Seal the joint between a pool robot's motor housing and its flat cover, both of stiff glass-filled plastic. The housing has a groove 2.4 mm deep that runs round a rectangle: 89.2 x 147.2 mm at its outer edge, with corners of 11.6 mm radius, and 80 x 138 mm at its inner edge, with corners of 7 mm. The cover closes flat on the housing, pulled up by ten screws no more than 52 mm apart. Chlorinated water presses from outside with 29 kPa at 3 m depth. The joint may be opened for repair. Output is 30,000 robots a year, one seal in each.

The joint is flat and the groove has a constant depth, so a ring cut from sheet will do, and a steel-rule die costs far less than a rubber mould. EPDM stands up to chlorinated water.

The sheet is 3 mm thick. In a groove of 2.4 mm that gives a squeeze of 0.6 mm, a fifth of its height. This leaves some reserve where the cover bows between screws, without asking too much of threads in plastic.

Rubber hardly changes its volume, so it needs somewhere to go. I make the ring 3.2 mm wide in a groove of 4.6 mm, with 0.7 mm free on each side. Its section of 9.6 mm² then fills 87% of the groove's 11 mm², and the cover can still close hard on the housing. The outside measures 87.8 x 145.8 mm, and the corners follow the groove, so the ring lies in place without glue.

The model, in FreeCAD:

```python
"""Box gasket. Drawn at its free height: the cover squeezes it by a fifth."""

import FreeCAD as App
import Part
from FreeCAD import Vector

BOX = [(-116, 0), (-116, 70, 8), (-34, 70, 8), (-34, 0)]

GASKET_EDGES = (2.9, -0.3)
GASKET = 3


def block(grow):
    """The box outline, moved outward by grow, as a solid of the gasket's height."""
    left, right = BOX[0][0] - grow, BOX[-1][0] + grow
    top, radius = BOX[1][1] + grow, BOX[1][2] + grow
    box = Part.makeBox(right - left, 2 * top, GASKET, Vector(left, -top, 0))
    corners = [e for e in box.Edges if e.BoundBox.ZLength > GASKET / 2]
    return box.makeFillet(radius, corners)


gasket = block(GASKET_EDGES[0]).cut(block(GASKET_EDGES[1]))

result = gasket
Part.show(result)
```
